Hold down a small air pump in a hand-held controller. The pump weighs 84 g, lies on its side and vibrates. Its motor, 27.7 mm across, wears a rubber sleeve 22 mm long. Free, the sleeve is 31.9 mm across with a 2.4 mm wall; its 27.1 mm bore is stretched over the motor, which makes it 32.4 mm across. The lowest quarter of its round rests in a cradle of the housing, two ribs cut to a radius of 15.95 mm that end 11 mm below the motor's axis. Take the motor's axis as the datum. Two bosses, 6 mm across, end level with the axis, 21.45 mm to each side of it; each has a pilot hole for a 2.9 mm thread-forming screw whose head is 5.5 mm across. The motor must neither turn nor creep along its axis, and no hard part may touch it. The pump has to come out for service. We build 30,000 controllers a year.

Friction on the rubber does the holding, so the arch is made a little small: its inside radius is 15.7 mm against the 16.2 mm of the sleeve on its motor. Screwed down, arch and cradle leave 15.7 + 15.95 = 31.65 mm for the sleeve's 32.4 mm. That squeezes the rubber above and below the motor by about 0.75 mm in all, a sixth of the 4.7 mm in its two walls, and rubber alone lies between the saddle and the motor. The arch is 2 mm thick and 14 mm long, so it stays well within the 22 mm sleeve and cannot reach the motor. Two flat ears, also 2 mm thick, land on the bosses. Each has a 3.2 mm hole, and the screw head clears the arch by about 1 mm. It is injection moulded in ABS. The arch opens downward and its ends taper by one degree, so it leaves a plain two-part mould without slides. With its tubes and leads pulled off, two screws free the pump.

The model, in CadQuery:

```python
"""Pump saddle."""

import cadquery as cq

BOSS_D = 6
CLEAR_D = 3.2
PUMP_SLEEVE_D = 31.9
SADDLE_L = 14
SADDLE_T = 2
SADDLE_SPAN = 42.9

inner, length = PUMP_SLEEVE_D / 2 - 0.25, SADDLE_SPAN + BOSS_D + 0.6

profile = (
    cq.Sketch()
    .circle(inner + SADDLE_T)
    .rect(length, 2 * SADDLE_T)
    .circle(inner, mode="s")
    .clean()
)
outline = cq.Sketch().rect(SADDLE_L, length - 0.2).vertices().fillet(3)

envelope = cq.Workplane("XY").placeSketch(outline).extrude(PUMP_SLEEVE_D, taper=1)
holes = (
    cq.Workplane("XY")
    .rarray(1, SADDLE_SPAN, 1, 2)
    .circle(CLEAR_D / 2)
    .extrude(2 * SADDLE_T)
)

saddle = (  # it squeezes the rubber sleeve
    cq.Workplane("YZ")
    .placeSketch(profile)
    .extrude(SADDLE_L, both=True)
    .intersect(envelope)
    .cut(holes)
)

result = saddle
```
